- One layer of a servo motor's stator core; 180 identical layers make 90 mm.
- Centred on the motor axis.
- Rotor: eight poles, 45.0 mm over its band, up to 2,500 rpm.
- Housing: aluminium bore of 75.00 mm. The core must still grip at 95 °C against 12 N m.
- Winding: twelve coils, each round one tooth, 68 turns of 0.56 mm wire, laid by a 1.5 mm needle that enters from the bore. Slot insulation is 0.25 mm thick.
- Flux: about 0.84 mWb through each tooth of the full core.
- The stack's angle must be readable in the winder and in the assembly jig.
- 3.6 million a year.

At 2,500 rpm with four pole pairs the field alternates at 167 Hz. Electrical steel 0.5 mm thick suits that, and this number calls for a progressive die.

- **Teeth:** 6 mm wide and parallel. 0.84 mWb through 6 x 90 mm is about 1.6 T.
- **Yoke:** each tooth's flux splits two ways, so half a tooth is enough. The slot floors leave 3.1 mm at the thinnest point.
- **Bore:** 46 mm, for 0.5 mm of air round the rotor.
- **Slot mouth:** 2.2 mm passes the 1.5 mm needle with 0.35 mm a side. The tooth tips are about 1.4 mm thick beside it.
- **Outside:** 75.10 mm, so the core is 0.10 mm tight in the housing when cold. Aluminium grows more than steel, and the tightness has to outlast that.

A round notch 0.95 mm deep marks the angle. It lies behind a tooth, where the yoke is deeper than behind a slot.

CAD program (build123d, mm):

```python
"""Stator sheet."""

import math
from build123d import *

STATOR_SEAT = 75  # the housing's bore
SHEET_T = 0.5
SHRINK_FIT = 0.1  # within 0.015: 0.02 at least is left at 95 C, which holds 140 N m; retaining compound holds the core beyond 120 C
STACK_NOTCH = (3, 0.9, 120)  # diameter, depth from STATOR_SEAT (0.95 from the sheet's own edge), angle: behind a tooth; it clocks the sheets in the pack, and the pack in the winder and the shrinking jig
STATOR_BORE = 46
SLOTS = 12
TOOTH_W = 6
SLOT_FLOOR = 33.3  # along the tooth
TIP_BACK = 24.4  # along the slot
SLOT_MOUTH = 2.2
SLOT_R = 0.5


def polar(r, angle):
    return r * math.cos(math.radians(angle)), r * math.sin(math.radians(angle))


def turned(point, angle):
    """A point, with whatever follows its x and y, turned about the origin."""
    c, s = polar(1, angle)
    return (point[0] * c - point[1] * s, point[0] * s + point[1] * c, *point[2:])


def outline(corners):
    """A face from corners (x, y) or (x, y, radius)."""
    spots, runs = [Vector(*c[:2]) for c in corners], []
    for k, here in enumerate(spots):
        radius = corners[k][2] if len(corners[k]) > 2 else 0
        back, on = (spots[k - 1] - here).normalized(), (spots[(k + 1) % len(spots)] - here).normalized()
        half = math.radians(back.get_angle(on)) / 2
        reach = radius / math.tan(half)
        runs.append((here + back * reach, here + (back + on).normalized() * (radius / math.sin(half) - radius), here + on * reach) if radius else (here,))
    edges = []
    for run, following in zip(runs, runs[1:] + runs[:1]):
        if len(run) == 3:
            edges.append(Edge.make_three_point_arc(*run))
        if (following[0] - run[-1]).length > 1e-6:
            edges.append(Edge.make_line(run[-1], following[0]))
    face = Face(Wire(edges))
    return face if face.normal_at().Z > 0 else -face


HALF_SLOT = 180 / SLOTS
TOOTH_SIDE = (TIP_BACK - TOOTH_W / 2 * math.sin(math.radians(HALF_SLOT))) / math.cos(math.radians(HALF_SLOT))  # where the tip begins


def slot_corners():
    """The slot that lies along x."""
    half = [(STATOR_BORE / 2 - 1.5, -SLOT_MOUTH / 2, 0.3), (TIP_BACK, -SLOT_MOUTH / 2, 0.3), turned((TOOTH_SIDE, TOOTH_W / 2, 0.3), -HALF_SLOT), turned((SLOT_FLOOR, TOOTH_W / 2, SLOT_R), -HALF_SLOT)]
    return [*half, (SLOT_FLOOR / math.cos(math.radians(HALF_SLOT)), 0, SLOT_R), *[(x, -y, r) for x, y, r in half[::-1]]]


NOTCH_AT = polar((STATOR_SEAT + STACK_NOTCH[0]) / 2 - STACK_NOTCH[1], STACK_NOTCH[2])

with BuildPart() as sheet:
    with BuildSketch():
        Circle((STATOR_SEAT + SHRINK_FIT) / 2)
        Circle(STATOR_BORE / 2, mode=Mode.SUBTRACT)
        with PolarLocations(0, SLOTS, start_angle=HALF_SLOT):
            add(outline(slot_corners()), mode=Mode.SUBTRACT)
        with Locations(NOTCH_AT):
            Circle(STACK_NOTCH[0] / 2, mode=Mode.SUBTRACT)
    extrude(amount=SHEET_T)

result = sheet.part
```
